Task: the core of a 150 mm cart drive wheel, under a moulded rubber tread that is 47 wide and starts at 112 diameter.

All depths are from the wheel's outer face. The shaft is 20 mm with a 6 x 6 x 22 parallel key. A circlip bears on the hub at depth 4.5 and needs a 29 mm recess. The inner ring of the wheel bearing stops the hub at depth 30. That bearing sits in a fixed conical boss which enters the wheel from behind: 82 diameter at depth 25, 95 at depth 47. The boss has a 63 mm opening in front. A 104 x 1.5 mm disc covers the outer face.

The wheel carries 3.9 kN with 2.35 kN sideways at the floor, and 44 N m under braking. It must slide off by hand. Splash water; 1,500 a year.

The fixed boss fills most of the wheel from behind, so the hub becomes a cup: a rim, a web near the outer face and a central boss. That is a simple shape to sand-cast in ductile iron, which also takes kerb knocks. Bore, faces and rim are turned afterwards and the keyway is broached.

The rim is 4.5 mm thick at its open end. Its inside is 103 mm there, about 4 mm clear of the fixed boss all round. The web thickens from 5 mm at the rim to 10 mm at the centre, where the side force bends it most.

The central boss runs on to depth 30, so the shaft seat is 25.5 mm long and reaches past the tread's middle at 23.5. The load then stands over the seat.

Two grooves, 6 mm wide and 0.5 mm deep, key the rubber against creeping sideways. A 105 mm recess takes the disc flush.

The part in build123d (millimetres):

```python
"""Hub."""

import math
from build123d import *

WHEEL_W = 47
RIM_D, RIM_WALL = 112, 4.5
RIM_GROOVES, RIM_GROOVE_D = ((9, 15), (32, 38)), 111  # the tread keys into them
DISC_T = 1.5
DISC_SEAT = 105
RECESS_D, RECESS_DEEP = 29, 4.5
WEB_RIM, WEB_BOSS = 6.5, 11.5  # the hub's back
HUB_BORE, HUB_L, HUB_BOSS_D = 20, 30, (40, 38)  # the boss reaches past the middle of the tread
KEY_W = 6
KEY_HUB = 2.8
WELL_FILLET = 3
HUB_FACE = [(HUB_BORE, RECESS_DEEP, 0.3), (RECESS_D, RECESS_DEEP), (RECESS_D, DISC_T), (DISC_SEAT, DISC_T), (DISC_SEAT, 0), (RIM_D, 0)]
HUB_RIM = [(d, z) for start, end in RIM_GROOVES for d, z in ((RIM_D, start), (RIM_GROOVE_D, start), (RIM_GROOVE_D, end), (RIM_D, end))]
HUB_BACK = [(RIM_D, WHEEL_W), (RIM_D - 2 * RIM_WALL, WHEEL_W), (RIM_D - 2 * RIM_WALL - 2, WEB_RIM)]
HUB_BOSS = [(HUB_BOSS_D[0], WEB_BOSS), (HUB_BOSS_D[1], HUB_L), (HUB_BORE, HUB_L, 0.5)]


def toward(a, b, length):
    k = length / math.dist(a, b)
    return a[0] + k * (b[0] - a[0]), a[1] + k * (b[1] - a[1])


def broken(outline):
    """Radius and z of each corner of a turned outline, with its chamfers."""
    corners, points = [(p[0] / 2, p[1]) for p in outline], []
    for k, (corner, p) in enumerate(zip(corners, outline)):
        points += [toward(corner, corners[k - 1], p[2]), toward(corner, corners[(k + 1) % len(corners)], p[2])] if len(p) > 2 else [corner]
    return points


with BuildPart() as hub:
    with BuildSketch(Plane.XZ) as section:
        Polygon(*broken(HUB_FACE + HUB_RIM + HUB_BACK + HUB_BOSS), align=None)
        fillet([section.vertices().sort_by_distance((d / 2, z, 0))[0] for d, z in (HUB_BACK[-1], HUB_BOSS[0])], WELL_FILLET)
    revolve(axis=Axis.Z)
    Box(HUB_BORE / 2 + KEY_HUB, KEY_W, HUB_L, align=(Align.MIN, Align.CENTER, Align.MIN), mode=Mode.SUBTRACT)

result = hub.part
```
